Four of these hold a benchtop oven's flat base, 600 x 400 mm of 1.2 mm sheet steel, 48 mm above the bench, one near each corner and inside the cabinet's outline. The oven weighs 41 kg, holds up to 5 kg of samples and may be pushed down with 100 N on its open door, which can throw nearly all the load onto one front corner, about 550 N. It stands indoors on benches that are wiped with alcohol, and at 200 ovens a year we need 800.

At 800 a year a folded box, which needs no press tool, is the simple answer: 1.2 mm DC01 steel, laser cut, folded four times, welded to the base and powder-coated with the cabinet.

The sole is 42 x 60 mm. Walls rise from all four sides to 48 mm, and their top edges meet the base, so there is an edge to weld on every side and the base closes the box.

Strength is no problem. If the outer wall carried the whole 550 N alone, its 55 x 1.2 mm section would see 8 MPa.

The outer wall is upright. The inner one leans 17°, which makes the foot about 56 mm wide at the top. The end walls widen upward to follow it, so the box has no open wedge at its ends. The slanted wall is folded last.

The model, in FreeCAD:

```python
"""Foot."""

import math
import FreeCAD as App
import Part
from FreeCAD import Vector

SHEET = 1.2
FOOT_H = 48
FOOT_SOLE = 42
FOOT_SLANT = 17
FOOT_L = 60


def lip(length, height, t, angle=90):
    """A flange bent up at a radius of t from a floor that ends at x = 0."""
    axis_point, axis_dir = Vector(0, 0, 2 * t), Vector(0, -1, 0)
    section = Part.Face(Part.makePolygon([
        Vector(0, -length / 2, 0),
        Vector(0, length / 2, 0),
        Vector(0, length / 2, t),
        Vector(0, -length / 2, t),
        Vector(0, -length / 2, 0),
    ]))
    bent = section.revolve(axis_point, axis_dir, angle)
    leg = (height - 2 * t + t * math.cos(math.radians(angle))) / math.sin(math.radians(angle))
    wall = Part.makeBox(leg, length, t, Vector(0, -length / 2, 0))
    wall.rotate(axis_point, axis_dir, angle)
    return bent.fuse(wall).removeSplitter()


sole, length, rise = FOOT_SOLE - 4 * SHEET, FOOT_L - 4 * SHEET, FOOT_H - 2 * SHEET
cheek, outer, inner = lip(sole, FOOT_H, SHEET), lip(length, FOOT_H, SHEET), lip(length, FOOT_H, SHEET, 90 - FOOT_SLANT)

origin, up = Vector(0, 0, 0), Vector(0, 0, 1)
foot = Part.makeBox(sole, length, SHEET, Vector(-sole / 2, -length / 2, 0))
parts = [cheek.translated(Vector(length / 2, 0, 0)).rotated(origin, up, a) for a in (90, 270)]
parts.append(outer.translated(Vector(sole / 2, 0, 0)))
parts.append(inner.translated(Vector(sole / 2, 0, 0)).rotated(origin, up, 180))
for y in (-FOOT_L / 2, FOOT_L / 2 - SHEET):  # the cheeks follow the slanted wall
    corner = Vector(-sole / 2, y, 2 * SHEET)
    gusset = Part.Face(Part.makePolygon([
        corner,
        Vector(-sole / 2, y, FOOT_H),
        Vector(-sole / 2 - SHEET - rise * math.tan(math.radians(FOOT_SLANT)), y, FOOT_H),
        corner,
    ]))
    parts.append(gusset.extrude(Vector(0, SHEET, 0)))

result = foot.multiFuse(parts).removeSplitter()
Part.show(result)
```
